A drone's motor sits on a rigid saddle on top of an inflated cloth tube. This part holds the saddle to the tube.

- Datum: the tube's axis, directly below the motor's axis.
- The tube's outer radius is 26 mm. It is inflated to 1.2 bar after the saddle is in place, and an air bladder lies just under its cloth.
- The saddle runs from 67 mm inboard to 19 mm outboard and slides in along the tube. Its top is 29 mm above the axis, with edges of 2 mm radius centred 10.5 mm to each side.
- Four metal inserts, 4 mm across, stand 0.5 mm above the saddle's top at ±15 mm along and ±8 mm across. A motor plate must rest on them.
- A sewn tab begins 68 mm inboard.
- The rotor pulls up with 10 N.
- It gets wet with salt water and is packed folded.
- 400 a year, four to each drone.

Fasteners through the tube would endanger the bladder, so the saddle is held by cloth sewn to the sleeve before the bladder goes in. The patch is coated nylon, laser-cut as a flat piece of about 78 x 88 mm.

It covers the saddle with 1 mm over at each end and reaches down both flanks. It meets the tube 55° from the top and ends at 78°, which leaves 10 mm on each side for two rows of stitching. The ends stay open for the saddle. When the tube swells, it draws the cloth tight.

Rotor lift over both seams averages 10 / (2 x 88) = 0.06 N/mm. The motor sits 24 mm outboard of the patch's middle, which raises this to about 0.15 N/mm at the outer end. The air loads the seams far more: the tube's hoop tension is 0.12 N/mm² x 26 mm = 3.1 N/mm, and over the saddle the patch may carry all of it. With the lift, a seam must hold about 3.3 N/mm. One row of 3 mm stitches in 40 N thread holds about 40 / 3 = 13 N/mm, four times as much, and there are two rows. The thread must be no weaker than that.

Four holes let the inserts through. At 4 mm they would leave no play, and a hole's edge could ride up on an insert and be clamped under the plate. They are 4.8 mm, which leaves 0.4 mm all round. At 5 mm they would reach the saddle's rounded edges, 10.5 mm from the middle, where the cloth bends. The cloth is 0.5 mm thick, as much as the inserts stand out, so the plate's screws clamp on metal and do not creep into fabric.

CAD program (CadQuery, mm):

```python
"""Motor patch."""

import math
import cadquery as cq

TUBE_R = 26
CLOTH = 0.5
LAP_ANGLE = 78
SADDLE_TOP = 29
SADDLE_FLAT = 21
SADDLE_R = 2
PATCH_IN = -68
PATCH_OUT = 20
PLATE_HOLES = [(a * 15, b * 8) for a in (-1, 1) for b in (-1, 1)]
INSERT_D = 4
INSERT_PLAY = 0.4  # all round, so that no cloth rides up on an insert; the holes stay on the saddle's flat


def spot(y, z, r, angle):
    return (y + r * math.sin(math.radians(angle)), z + r * math.cos(math.radians(angle)))


def belt(rounds, first, last):
    """A strip drawn taut over rounds (y, z, radius; negative where it bends the other way): each round with the angles at which the strip meets and leaves it."""
    angles = [first]
    for (y0, z0, r0), (y1, z1, r1) in zip(rounds, rounds[1:]):
        angle = math.degrees(math.atan2(y1 - y0, z1 - z0) - math.acos((r0 - r1) / math.hypot(y1 - y0, z1 - z0)))
        turn = (angle - angles[-1]) % 360
        angles.append(angles[-1] + (turn if r0 > 0 else turn - 360))
    return [(*r, a, b) for r, a, b in zip(rounds, angles, angles[1:] + [last])]


def belt_arcs(path, lift):
    return [[spot(y, z, r + lift, t) for t in (a, (a + b) / 2, b)] for y, z, r, a, b in path]


def strip_section(plane, path, thickness):
    inner = belt_arcs(path, 0)
    outer = [arc[::-1] for arc in reversed(belt_arcs(path, thickness))]
    start, middle, end = inner[0]
    section = plane.moveTo(*start).threePointArc(middle, end)
    for start, middle, end in inner[1:] + outer:
        section = section.lineTo(*start).threePointArc(middle, end)
    return section.close()


SADDLE_ROUNDS = [(s * SADDLE_FLAT / 2, SADDLE_TOP - SADDLE_R, SADDLE_R) for s in (-1, 1)]
TUBE = (0, 0, TUBE_R)
PATCH_PATH = belt([TUBE, *SADDLE_ROUNDS, TUBE], -LAP_ANGLE, LAP_ANGLE)

patch = strip_section(cq.Workplane("YZ", origin=(PATCH_IN, 0, 0)), PATCH_PATH, CLOTH).extrude(PATCH_OUT - PATCH_IN)
holes = cq.Workplane("XY").pushPoints(PLATE_HOLES).circle(INSERT_D / 2 + INSERT_PLAY).extrude(2 * TUBE_R)

result = patch.cut(holes)
```
